At the end of a robot's gripper the supply hose, 19 mm thick, has to be held so that its pull never reaches the air fittings beside it. The holder lies on two beams, 30 mm wide with centres at y ±45 mm, under an air manifold of 44 × 116 mm; M8 bolts at x 0, y ±45 mm go through all three, and the beams end at x 15 mm. The hose's clip stands on the same top face, with its M5 screw at x 78, y −18 mm and its foot reaching from y −25 to 3 mm; allow 200 N of pull in any direction, in dusty, damp air. We need 600 a year.

The clip sits 63 mm beyond the ends of the beams, so the holder is a plate with a tongue. Under the manifold it has the same outline, 44 × 116 mm, and is clamped flat by the two bolts that are there already, through 9 mm holes.

The tongue is 56 mm wide and runs out to x 88 mm, which carries the whole foot of the clip. Where it narrows, 200 N on a 46 mm lever bends a section of 56 × 5 mm with about 39 MPa, far below what S235 stands.

The 5 mm thickness also gives the M5 screw six turns of thread, so no nut is needed underneath. The plate is laser cut and tapped, with no bends. Rounded corners spare the hose, and zinc plating suits the damp.

The part in build123d (millimetres):

```python
"""Hose holder."""

import math
from typing import NamedTuple
from build123d import *

LEAD_IN = 0.8
PITCH = {3: 0.5, 4: 0.7, 5: 0.8, 6: 1, 8: 1.25, 10: 1.5, 12: 1.75, 16: 2, 18: 1.5}
TAP_DRILL = {3: 2.5, 4: 3.3, 5: 4.2, 6: 5, 8: 6.8, 10: 8.5, 12: 10.2, 16: 14, 18: 16.5}
CLEAR = {3: 3.4, 4: 4.5, 5: 5.5, 6: 6.6, 8: 9, 10: 11, 12: 13.5, 16: 17.5}
BEAM_Y = 45
HOLDER_T = 5
HOSE_CLIP = Vector(78, -18)
MANIFOLD_HALF = (22, 58)
X = Vector(1, 0, 0)
Z = Vector(0, 0, 1)


def facing(at, up):
    """The plane through a point that looks along up; its x is the piece's x where that can be."""
    up = Vector(up).normalized()
    return Plane(Vector(at), X if abs(up.X) < 1e-6 else Z.cross(up), up)


def outline(corners, inset=0.0):
    """A closed wire through (x, y, radius) corners, drawn in by inset."""
    points = [Vector(x, y) for x, y, _ in corners]
    sense = math.copysign(1, sum(a.cross(b).Z for a, b in zip(points, points[1:] + points[:1])))
    bends = []
    for k, (_, _, radius) in enumerate(corners):
        here = points[k]
        back, on = (points[k - 1] - here).normalized(), (points[(k + 1) % len(points)] - here).normalized()
        half = math.radians(back.get_angle(on)) / 2
        if not radius:
            bends.append([here])
            continue
        centre = here + (back + on).normalized() * (radius / math.sin(half))
        size = radius - inset * sense * math.copysign(1, on.cross(back).Z)
        touch = [here + back * (radius / math.tan(half)), here, here + on * (radius / math.tan(half))]
        bends.append([centre + (p - centre).normalized() * size for p in touch])
    arcs = [Edge.make_three_point_arc(*bend) for bend in bends if len(bend) > 1]
    return Wire([Edge.make_line(a[-1], b[0]) for a, b in zip(bends, bends[1:] + bends[:1])] + arcs)


def oblong(x0, x1, y0, y1, radius=0):
    return [(x0, y0, radius), (x1, y0, radius), (x1, y1, radius), (x0, y1, radius)]


def prism(plane, corners, height):
    return Solid.extrude(plane * Face(outline(corners)), plane.z_dir * height)


def turned(profile, at=(0, 0, 0), up=Z):
    """A solid of revolution from (radius, height) points; a third number rounds that corner."""
    section = Plane.XZ * Face(outline([(*p, 0)[:3] for p in profile]))
    return Solid.revolve(section, 360, Axis.Z).transform_shape(facing(at, up).reverse_transform)


def rod(d, z0, z1, bore=0, at=(0, 0, 0), up=Z):
    return turned([(bore / 2, z0), (d / 2, z0), (d / 2, z1), (bore / 2, z1)], at, up)


class Cut(NamedTuple):
    """A machined feature, at one or more spots on a finished face.

    face, spot: an open or a sunk face; depth is the stock above it. pocket: a milled round.
    channel: a face between two walls. seat: bored H7, with a lead-in. spigot: a round that is left standing.
    drill, ream, tap: through if depth is negative. sink: a counterbore."""
    name: str
    kind: str
    up: Vector
    spots: list
    d: float  # or the two sides of an oblong face
    depth: float
    cored: float = 0  # the hole that is there before, or how wide the room round a spigot is


def drilled_depth(cut):
    """How deep the full diameter of a blind hole's drill goes."""
    return cut.depth + {"tap": 3 * PITCH.get(cut.d, 0), "ream": 2}.get(cut.kind, 0)


def cutter(cut, at):
    """The room that a machined feature takes."""
    if isinstance(cut.d, tuple):
        return prism(facing(at, cut.up), oblong(-cut.d[0] / 2, cut.d[0] / 2, -cut.d[1] / 2, cut.d[1] / 2), cut.depth + 1)
    r, depth = cut.d / 2, abs(cut.depth)
    if cut.kind in ("face", "spot"):
        return rod(cut.d, 0, depth + 1, 0, at, cut.up)
    if cut.kind == "seat":
        return turned([(0, 0), (r + LEAD_IN, 0), (r, -LEAD_IN), (r, -depth), (0, -depth)], at, cut.up)
    if cut.kind == "spigot":
        return rod(cut.cored, -depth, 0, cut.d, at, cut.up)
    if cut.kind in ("pocket", "sink") or cut.depth < 0:
        return rod(cut.d, -depth, 0, 0, at, cut.up)
    core, end = {"tap": TAP_DRILL.get(cut.d, 0) / 2, "ream": r - 0.1}.get(cut.kind, r), drilled_depth(cut)
    step = [(r, -depth), (core, -depth)] if core < r else []
    return turned([(0, 0), (r, 0), *step, (core, -end), (0, -end - core * math.tan(math.radians(31)))], at, cut.up)


def cut_away(*shapes):
    for shape in shapes:
        add(shape, mode=Mode.SUBTRACT)


def machine(cuts):
    """Takes the features out of the piece that is being built."""
    for cut in cuts:
        cut_away([cutter(cut, at) for at in cut.spots])


def flat_piece(corners, thickness, holes=(), windows=(), cuts=()):
    """A piece of plate: its outline, (x, y, d) holes, windows and machined features."""
    with BuildPart() as plate:
        with BuildSketch():
            add(Face(outline(corners)))
            for window in windows:
                add(Face(outline(window)), mode=Mode.SUBTRACT)
            for x, y, d in holes:
                with Locations((x, y)):
                    Circle(d / 2, mode=Mode.SUBTRACT)
        extrude(amount=thickness, dir=Z)
        machine(cuts)
    return plate.part


class Blank(NamedTuple):
    corners: list
    thickness: float
    holes: list = []
    windows: list = []
    cuts: list = []


HOLDER_EDGE = [(-MANIFOLD_HALF[0], -MANIFOLD_HALF[1], 4), (MANIFOLD_HALF[0], -MANIFOLD_HALF[1], 4), (MANIFOLD_HALF[0] + 10, -28, 10), (HOSE_CLIP.X + 10, -28, 6)]
HOSE_HOLDER = Blank([*HOLDER_EDGE, *((x, -y, r) for x, y, r in reversed(HOLDER_EDGE))], HOLDER_T, [(0, y, CLEAR[8]) for y in (-BEAM_Y, BEAM_Y)],
                    cuts=[Cut("clip thread", "tap", Z, [HOSE_CLIP + Z * HOLDER_T], 5, -HOLDER_T)])

result = flat_piece(*HOSE_HOLDER)
```
